This is the upright wall behind the forks of a 2 t pallet truck, 300 a year, which also wraps round the battery's room. Take x forward from the wall's fork side, y from the middle, z from the floor. Two forks, 170 wide with 14 mm outer corners and tops at z 90, pass through at y ±185. A hinged flap hangs on M6 screws at y ±261, z 780 and 810; its M8 bolt slides through at y 0, z 188, and an M12 sensor sits at y 60, z 138. Doors 221 long and 642 high, from z 131, wrap round both rear corners to y ±335. The lid falls from z 874 to 850 at the forks. The body is 730 wide, and the next frame starts at x 277. Two links load the structure with 3.3 kN each along x at z 670; partitions and a tray behind the wall share that.

I make wall and sides from one 10 mm S235 plate, laser-cut and folded twice into a U, 730 wide, 270 long and 827 high. The inside radius of 16 mm suits plate this thick.

A flat wall wouldn't do. The links' 6.6 kN acts 580 mm above the forks, and those 3.8 kN m would put about 340 MPa into a plain plate 668 mm wide. The folded sides stiffen the top and bottom, and the partitions behind take their share.

The door openings run through both folds from z 130 to 774. They leave a closed band below, another above, and an upright strip 48 mm wide at the front of each side. Two notches in the lower edge follow the forks' tops and corners, so the forks can be welded in along their sides and tops. The upper edge follows the lid. Holes for flap, bolt and sensor are drilled after folding.

The part in CadQuery (millimetres):

```python
"""Battery box."""

import math
import cadquery as cq

SIDES = (-1, 1)  # right, left
HALF = 365  # half the body's width
FORK_W = 170
FORK_Y = 185
FORK_TOP = 90
PLATE, PLATE_BEND = 6, 8
BOX_L = 270
BOX_UNDER = 47
BOX_TOP = 874
BOX_BROW = 850
BOX_T = 10
BOX_BEND = 16
DOOR_L = 222
DOOR_Z = (130, 774)
DOOR_FLANGE_Y = 334
FLAP_HINGE = (-9, 795)
FLAP_HALF = 250
FLAP_BOLT_Z = 188
FLAP_SWITCH = (60, 138)
FLAP_BEARING_Y, FLAP_BEARING_SCREWS = FLAP_HALF + 11, (-15, 15)


def holes(d, points):
    """Drills for the front wall; the points are y, z."""
    return cq.Workplane("YZ").pushPoints(points).circle(d / 2).extrude(BOX_T)


# the bent sheet, open at the back
height = BOX_TOP - BOX_UNDER
inside = (
    cq.Workplane("XY", origin=(BOX_T, 0, BOX_UNDER))
    .box(BOX_L - BOX_T, 2 * (HALF - BOX_T), height, centered=(False, True, False))
    .edges("|Z and <X")
    .fillet(BOX_BEND)
)
result = (
    cq.Workplane("XY", origin=(0, 0, BOX_UNDER))
    .box(BOX_L, 2 * HALF, height, centered=(False, True, False))
    .edges("|Z and <X")
    .fillet(BOX_BEND + BOX_T)
    .cut(inside)
)

# The top of the battery box in side view: it falls toward the forks.
brow_x, brow_r = 96, 380
fall = math.atan2(BOX_TOP - BOX_BROW, brow_x - BOX_BEND - BOX_T)
reach = brow_r * math.tan(fall / 2)
brow = (
    cq.Workplane("XZ")
    .moveTo(-5, BOX_BROW)
    .lineTo(BOX_BEND + BOX_T, BOX_BROW)
    .lineTo(brow_x - reach * math.cos(fall), BOX_TOP - reach * math.sin(fall))
    .tangentArcPoint((brow_x + reach, BOX_TOP), relative=False)
    .lineTo(BOX_L + 30, BOX_TOP)
    .lineTo(BOX_L + 30, 900)
    .lineTo(-5, 900)
    .close()
    .extrude(HALF, both=True)
)
result = result.cut(brow)

door = (
    cq.Workplane("XY")
    .box(DOOR_L + 5, HALF - DOOR_FLANGE_Y, DOOR_Z[1] - DOOR_Z[0])
    .edges("|Y and >X")
    .fillet(6)
)
fork = (
    cq.Workplane("XY")
    .box(BOX_T, FORK_W, FORK_TOP)
    .edges("|X")
    .fillet(PLATE + PLATE_BEND)
)
for s in SIDES:
    result = result.cut(
        door.translate(((DOOR_L - 5) / 2, s * (HALF + DOOR_FLANGE_Y) / 2, sum(DOOR_Z) / 2))
    )
    result = result.cut(fork.translate((BOX_T / 2, s * FORK_Y, FORK_TOP / 2)))

result = (
    result
    .cut(holes(6, [(s * FLAP_BEARING_Y, FLAP_HINGE[1] + v) for s in SIDES for v in FLAP_BEARING_SCREWS]))
    .cut(holes(10, [(0, FLAP_BOLT_Z)]))
    .cut(holes(12, [FLAP_SWITCH]))
)
```
